In a slipping clutch on a camera's tilt shaft, one pressure plate must turn with the hub while it slides along it. The hub is 11.95 mm across with a flat 5.2 mm from its axis; on one side lies a phenolic washer, 25 mm outside and 12.2 mm inside, and on the other the outer rim of a 25 mm disc spring presses with about 770 N. Half of the 2.9 N m slip torque passes through the plate, in a dry housing, for 200 clutches a year.

The plate passes 1.45 N m to the hub through one flat. That flat is about 5.9 mm wide, so the lever at its edge is under 3 mm and the push there is about 500 N on a thin rim. Soft sheet would be dented and the plate would rock, so I use stainless 316, 1.5 mm thick.

The outside is 25 mm, the same as the washer and the spring. The spring presses at its outer rim, so the plate has to reach out that far.

The D-shaped hole has 0.1 mm of play on the flat and a little more round the bore. The plate then follows the spring along the hub without sticking, and the lost turn is small.

The outline is flat and simple, so it is laser-cut. Tumbling takes off the burr, which would otherwise score the washer.

The part in build123d (millimetres):

```python
"""Tilt clutch plate."""

from build123d import *

WASHER_PLAY = 0.1
CLUTCH_PLATE_T = 1.5
TILT_CLUTCH_D, TILT_CLUTCH_FLAT, TILT_WASHER_D = 12, 5.2, 25  # the flat from the axis
CUT = Mode.SUBTRACT
d = TILT_WASHER_D
seat = TILT_CLUTCH_D
flat = TILT_CLUTCH_FLAT

with BuildPart() as plate:
    with BuildSketch():
        Circle(d / 2)
        Circle(seat / 2 + WASHER_PLAY, mode=CUT)
        with Locations((0, -flat - WASHER_PLAY)):
            Rectangle(seat, seat / 2 - flat + 1, align=(Align.CENTER, Align.MAX))
    extrude(amount=CLUTCH_PLATE_T)

result = plate.part
```
